- Skeleton of the electronics housing on a robot's pedestal. Datum: shoulder axis and foot; x forward, z up, in mm.
- Pedestal top: level at z 250.5, front edge x -65 in the middle and -66 at the sides, M5 threads at x -135 and -113, y ±27. Cables rise at x -132 to -93, y ±20.
- The arm swings beneath, up to z 227.3.
- Side covers: inner faces at y ±50, M3 screws at (x, z) = (-82, 356) and (20, 356). Their boards reach down to z 252.5 and inward from y ±44.
- Roof at z 410.2, front at x 54. Conduit gland M32 at x 0, lamp M22 at x -42.
- Vent panel slopes down at 45° from x -74; two M3 screws 11 down the slope, y ±39.
- Fan, 60 square, M3 on 50 x 50, centred at (-28, -10), draws air from below.
- One M4 earth terminal.
- Load 20 N at x -5. Dry room; 1,000 a year.

The frame has to reach forward over a swinging arm and hold covers on three sides. One strip of 2 mm DC01 does it: tail, step, floor, front, roof and a sloping tab, laser-cut with every hole and then bent. At 1,000 a year that needs no tool.

The tail lies on the pedestal. To lie flat, it needs the inside radius of its bend ahead of the pedestal's edge, which reaches x -65 in the middle. With the step at x -62.5 the radius starts at x -64.5, 0.5 mm clear; with the step at x -64 the edge would run 0.27 mm into it. The step's lower bend clears the fan by 0.5 mm. The tail narrows to 70 mm, so that the boards pass beside it. The floor drops to z 237 for room inside and stays 9.7 mm over the arm. The bending moment is greatest at the pedestal's front edge: 20 N × 60 mm / (70 × 2² / 6) = 26 MPa. Further back, the cable window and the front screws' holes leave only 17 mm of the tail. Even the whole moment there would give 1200 N mm / (17 × 2² / 6) = 106 MPa, and DC01 yields at 140 MPa or more.

The roof's sides turn down into two ears, which take clinch nuts for the covers; the tab takes two more for the vent panel. Sheet this thin holds too little thread of its own. Under the fan the floor has nine slots 3.5 mm wide, which pass air but no finger. The fan's screws are countersunk from below, clear of the arm.

CAD program (build123d, mm):

```python
"""Upper frame. Tail, floor, front and top of the upper housing, with a tab for the vent panel and two for the side covers. The tail is narrow, to clear the boards."""

import math
from functools import cache
from build123d import *

UP = (0, 0, 1)
DOWN = (0, 0, -1)
FORE = (1, 0, 0)
LEFT = (0, 1, 0)
CUT = Mode.SUBTRACT
CLEARANCE = {3: 3.4, 4: 4.5, 5: 5.5, 6: 6.6, 8: 9.0}
CLINCH_HOLE = {3: 4.2, 4: 5.4}
SHEET, BEND_R = 2, 2


def grid(xs, ys):
    return [(x, y) for x in xs for y in ys]


def both(size, middle=0.0):
    return middle - size, middle + size


def at_y(y, places):
    return [(x, y, z) for x, z in places]


def at_z(z, places):
    return [(x, y, z) for x, y in places]


REAR = -146
HALF_WIDTH = 52
NECK_TOP, HEAD_TOP, HEAD_FRONT = 237, 250.5, -66
CABLE_WINDOW = (-132, -93, 20)
FRAME_SCREWS = grid((-135, -113), both(27))
HOUSING_FRONT = 54
HOUSING_TOP = 410.2
SLOPE_TOP = -74
SLOPE_PLANE = Plane((SLOPE_TOP, 0, HOUSING_TOP), x_dir=(-1, 0, -1), z_dir=(-1, 0, 1))
VENT_ROWS, VENT_SCREW_HALF = (11, 31, 91), 39
VENT_SCREWS = grid(VENT_ROWS, both(VENT_SCREW_HALF))
FAN_AT = (-28, -10)
FAN_BORE = 57
FAN_SCREWS = grid(both(25), both(25))
GRILLE_SLOTS, GRILLE_SLOT, GRILLE_PITCH, TAIL_HALF = 9, 3.5, 6, 35
COVER_SCREWS = [(-82, 356), (20, 356)]
LAMP_X, LAMP_THREAD, GLAND_THREAD = -42, 22, 32
FRAME_EARTH = (32, 0)
EARTH_POST_D = 7.1


def facing(point, out):
    """The place at a point whose z looks the way `out`."""
    return Location(Plane(point, x_dir=LEFT if abs(Vector(out).X) > 0.1 else FORE, z_dir=out))


def outline(points, plane=Plane.XY, radius=0.0):
    with BuildSketch(plane) as sketch:
        Polygon(*points, align=None)
        if radius:
            fillet(sketch.vertices(), radius)
    return sketch.sketch


def oblong(xs, ys, plane=Plane.XY, radius=0.0):
    (x0, x1), (y0, y1) = sorted(xs), sorted(ys)
    return outline([(x0, y0), (x1, y0), (x1, y1), (x0, y1)], plane, radius)


def level(z):
    return Plane.XY.offset(z)


def side(y):
    """The x, z plane at y."""
    return Plane.XZ.offset(-y)


def block(xs, ys, zs, radius=0.0, mode=Mode.ADD):
    extrude(oblong(xs, ys, level(min(zs)), radius), abs(zs[1] - zs[0]), dir=UP, mode=mode)


@cache
def of_revolution(profile):
    with BuildPart() as part:
        revolve(outline(profile, Plane.XZ), Axis.Z)
    return part.part


def hole(points, out, steps):
    """Holes of (diameter, depth) corners, whose mouths look the way `out`."""
    shape = of_revolution(((0, 0), *((d / 2, -depth) for d, depth in steps), *([(0, -steps[-1][1])] if steps[-1][0] else [])))
    with Locations(*[facing(p, out) for p in points]):
        add(shape, mode=CUT)


def drilled(points, out, d, depth):
    hole(points, out, [(d, 0), (d, depth)])


def countersunk(points, out, size, depth):
    head = 2.24 * size  # ISO 10642
    hole(points, out, [(head, 0), (CLEARANCE[size], (head - CLEARANCE[size]) / 2), (CLEARANCE[size], depth)])


def placed(places, x=0.0, y=0.0, turn=0.0):
    """A hole pattern turned and moved."""
    c, s = math.cos(math.radians(turn)), math.sin(math.radians(turn))
    return [(x + c * u - s * v, y + s * u + c * v) for u, v in places]


def bent(path, plane, thick=SHEET, radius=BEND_R):
    """The section of a bent strip: `path` is one face of it, and the metal lies to its left."""
    ways = [(Vector(b) - Vector(a)).normalized() for a, b in zip(path, path[1:])]
    lefts = [Vector(-w.Y, w.X) for w in ways]
    mitres = [lefts[0], *((a + b) / (1 + a.dot(b)) for a, b in zip(lefts, lefts[1:])), lefts[-1]]
    other = [Vector(p) + m * thick for p, m in zip(path, mitres)]
    with BuildSketch(plane) as sketch:
        Polygon(*path, *[(p.X, p.Y) for p in reversed(other)], align=None)
        for k in range(1, len(path) - 1):
            inside, outside = (other[k], path[k]) if ways[k - 1].cross(ways[k]).Z > 0 else (path[k], other[k])
            fillet(sketch.vertices().sort_by_distance(outside)[0], radius + thick)
            fillet(sketch.vertices().sort_by_distance(inside)[0], radius)
    return sketch.sketch


def on_slope(along, across=0.0, over=0.0):
    return tuple(SLOPE_PLANE.from_local_coords((along, across, over)))


SLOPE_OUT = tuple(SLOPE_PLANE.z_dir)

half, step, tab = HALF_WIDTH - SHEET, HEAD_FRONT + 3.5, on_slope(VENT_ROWS[0] + 7)  # the step's upper bend starts ahead of the pedestal's edge
flat_half, corner = half - SHEET - BEND_R, SHEET + BEND_R
ear_top, ear_bottom, ear_rear = HOUSING_TOP - corner - 3, COVER_SCREWS[0][1] - 8, COVER_SCREWS[0][0] - 8
path = [(REAR + 3, HEAD_TOP), (step, HEAD_TOP), (step, NECK_TOP), (HOUSING_FRONT, NECK_TOP), (HOUSING_FRONT, HOUSING_TOP), (SLOPE_TOP, HOUSING_TOP), (tab[0], tab[2])]
with BuildPart() as part:
    extrude(bent(path, side(-half)), 2 * half, dir=LEFT)
    for way in (-1, 1):
        block((REAR, HOUSING_FRONT), (way * flat_half, way * half), (HOUSING_TOP - corner - 1, HOUSING_TOP), mode=CUT)
        block((REAR, step + corner + 1), (way * TAIL_HALF, way * half), (NECK_TOP + corner + 1, HEAD_TOP + SHEET), mode=CUT)
        block((REAR, SLOPE_TOP + 3), (way * flat_half, way * half), (ear_bottom, HOUSING_TOP), mode=CUT)
        lip = [(way * half, ear_top), (way * half, HOUSING_TOP), (way * (flat_half - 1), HOUSING_TOP)]
        extrude(bent(lip[::way], Plane.YZ.offset(SLOPE_TOP + 5)), HOUSING_FRONT - SLOPE_TOP - 12, dir=FORE)
        ear = [(SLOPE_TOP + 5, ear_top), (ear_rear, ear_top - 25), (ear_rear, ear_bottom), (HOUSING_FRONT - 7, ear_bottom), (HOUSING_FRONT - 7, ear_top)]
        extrude(outline(ear, side(way * half)), SHEET, dir=(0, -way, 0))
        drilled(at_y(way * half, COVER_SCREWS), (0, way, 0), CLINCH_HOLE[3], SHEET)
    block(CABLE_WINDOW[:2], both(CABLE_WINDOW[2] + 1), (HEAD_TOP, HEAD_TOP + SHEET), 8, CUT)
    drilled(at_z(HEAD_TOP, FRAME_SCREWS), DOWN, CLEARANCE[5], SHEET)
    drilled([(0, 0, HOUSING_TOP)], UP, GLAND_THREAD + 0.4, SHEET)
    drilled([(LAMP_X, 0, HOUSING_TOP)], UP, LAMP_THREAD + 0.4, SHEET)
    drilled([on_slope(*p) for p in VENT_SCREWS[:2]], SLOPE_OUT, CLINCH_HOLE[3], SHEET)
    drilled(at_z(NECK_TOP, [FRAME_EARTH]), DOWN, EARTH_POST_D, SHEET)
    countersunk(at_z(NECK_TOP, placed(FAN_SCREWS, *FAN_AT)), DOWN, 3, SHEET)
    for k in range(GRILLE_SLOTS):  # the fan's inlet
        x = (k - GRILLE_SLOTS // 2) * GRILLE_PITCH
        block(both(GRILLE_SLOT / 2, FAN_AT[0] + x), both(math.sqrt((FAN_BORE / 2) ** 2 - x * x), FAN_AT[1]), (NECK_TOP, NECK_TOP + SHEET), 1.5, CUT)

result = part.part
```
